In a robot's joint drive this part holds the motor's stator and the rotor's front bearing in line with a strain wave gear. Datum: the gear's rear face z = 0, on the drive's axis, with +Z toward the motor.
- Gear: 39 H7 bore, with room for a pilot 1.6 long; its cam sits on the rotor shaft just in front of the bearing and pushes along the axis both ways. The cam's rear face is at z = -2.1, with a recess, 19 across and down to z = -4.1, round the 11.6 hub that meets the bearing. A 39 x 0.8 O-ring in the gear's rear face lies round the pilot, and seals the grease in against this part.
- Bearing: 15 x 4, front face at z = -2.6. Its position tolerance to the gear's axis is 0.012.
- Stator: 39.96 across, from z = 3 to 16, bonded in. Windings, 37 across, stand out 2.8 at each end. Three leads leave at 225°.
- Rear plate at z = 20.3, with a 39.98 spigot, 1 long.
- Eight M2.5 screws on a 45 circle, first at 22.5°, and a 2 mm pin at 82.5° pass through the whole drive.
- The drive slides into a 50 bore.
- Motor torque 0.5 N m at peak; about 12 W of heat. Two in each arm, 600 a year.

The cam is rigid, so any error between gear and bearing goes straight into the teeth. That decides the part: a 38.99 spigot for the gear and a 14.99 bearing seat, turned in 6061-T6, which also leads the motor's heat outward.

The bearing is pressed against a lip, 1 thick with a 13.6 opening, and takes the cam's push both ways once it is secured with retaining compound. To keep the drive short I sink the front windings round the bearing. A trench between 18 and 38 across leaves a web of 1.3, rounded by 1.5 at its root. The thinnest place is 0.8, between the outer rounding and the root of the gear's spigot.

The stator sits in a 40 bore, against a step to 38 that sets its place at z = 3. The same bore centres the rear plate. Outside it is 49.8, so it passes the 50 bore. That leaves a 4.9 wall for the 2.7 screw holes, with a little over 1 mm on each side of them. A slot, 6 wide, in the rear rim lets the leads out.

The model, in OpenSCAD:

```openscad
/*
Large motor housing.

Here z counts from the drive's output end, at the seam between two links of the robot; the gear's rear face, the brief's z = 0, is at z = 35.1.
*/

$fn = 192;
eps = 0.01;

dowel_hole = 2.1;
close_play = 0.01;  // off a spigot that centres the gear
lead_in = 0.3;

out_wide = 5;  // of the output bearing's outer ring

// 6700, front seat N7
bearing_seat = 14.99;
bearing_width = 4;
bearing_lip = 13.6;
bearing_boss = 18;

spigot_long = 1.6;  // length of the three spigots that centre the gear

// in the motor housing, for the windings
trench_wall = 1.3;
trench_fillet = 1.5;

through_ways = [for (k = [0:7]) 22.5 + 45 * k];
motor_way = 225;
notch_wide = 6;

// the frame size
d = 50;
pcd = 45;
m = 2.5;
lip = 4.5;
cup = 23.5;
pilot = 39;
stator = 40;
stack = 13;
coil = 2.8;

// the stack of faces that follows from it
body = d - 0.2;  // all but the output bearing clears the seat
stack_pin_way = through_ways[1] + 15;
gear_z = lip + out_wide;
cup_z = gear_z + cup;
bearing_z = cup_z - 0.5;
spigot_z = cup_z + 0.5;
motor_z = spigot_z + spigot_long;
floor_z = bearing_z + bearing_width;
trench_z = spigot_z + trench_wall;
stack_z = trench_z + coil + 0.5;
stack_end = stack_z + stack;
plate_z = stack_end + coil + 1.5;
coil_room = stator - 2;

// The point on the way from one (diameter, z) corner to another, a chamfer's leg along.
function toward(from, to, leg) =
    let (share = leg / norm([(to[0] - from[0]) / 2, to[1] - from[1]]))
    [from[0] + (to[0] - from[0]) * share, from[1] + (to[1] - from[1]) * share];

// The points of a turned outline from (diameter, z) corners; a third number is the chamfer there.
function outline(corners) =
    let (n = len(corners))
    [for (k = [0:n - 1])
        let (c = corners[k])
        each len(c) < 3
            ? [c]
            : [toward(c, corners[(k + n - 1) % n], c[2]),
               toward(c, corners[(k + 1) % n], c[2])]];

// The half section to revolve about z.
module section(corners)
    polygon([for (p = outline(corners)) [p[0] / 2, p[1]]]);

// Holes along z on the bolt circle.
module holes(ways, d, z0, z1)
    for (way = ways)
        rotate([0, 0, way])
            translate([pcd / 2, 0, z0])
                cylinder(d = d, h = z1 - z0);

// A round-ended slot from the radius r out through the rim.
module notch(angle, r, wide, z0, z1)
    rotate([0, 0, angle])
        translate([0, 0, z0])
            linear_extrude(z1 - z0)
                hull()
                    for (x = [r + wide / 2, r + 30 - wide / 2])
                        translate([x, 0])
                            circle(d = wide);

// For the eight through screws, and the long pin that clocks a module's parts.
module stack_holes(z0, z1) {
    holes(through_ways, m + 0.2, z0, z1);
    holes([stack_pin_way], dowel_hole, z0, z1);
}

// Half section of the trench: the windings lie round the bearing.
module trench()
    hull() {
        for (x = [bearing_boss / 2 + trench_fillet, coil_room / 2 - trench_fillet])
            translate([x, trench_z + trench_fillet])
                circle(trench_fillet);
        translate([bearing_boss / 2, trench_z + trench_fillet])
            square([(coil_room - bearing_boss) / 2, floor_z + eps - trench_z - trench_fillet]);
    }

spigot = pilot - close_play;

motor_housing_outside = [
    [bearing_boss, bearing_z - 1],
    [bearing_boss, spigot_z],
    [spigot, spigot_z, lead_in],
    [spigot, motor_z],
    [body, motor_z],
    [body, plate_z, lead_in]
];

// The front bearing is pressed in against its lip with retaining compound, and takes the wave generator's thrust both ways.
motor_housing_inside = [
    [stator, plate_z, lead_in],
    [stator, stack_z],
    [coil_room, stack_z],
    [coil_room, floor_z],
    [bearing_seat, floor_z, lead_in],
    [bearing_seat, bearing_z],
    [bearing_lip, bearing_z],
    [bearing_lip, bearing_z - 1]
];

difference() {
    rotate_extrude()
        difference() {
            section(concat(motor_housing_outside, motor_housing_inside));
            trench();
        }
    stack_holes(motor_z - eps, plate_z + eps);
    notch(motor_way, stator / 2 - notch_wide, notch_wide, stack_end, plate_z + eps);
}
```
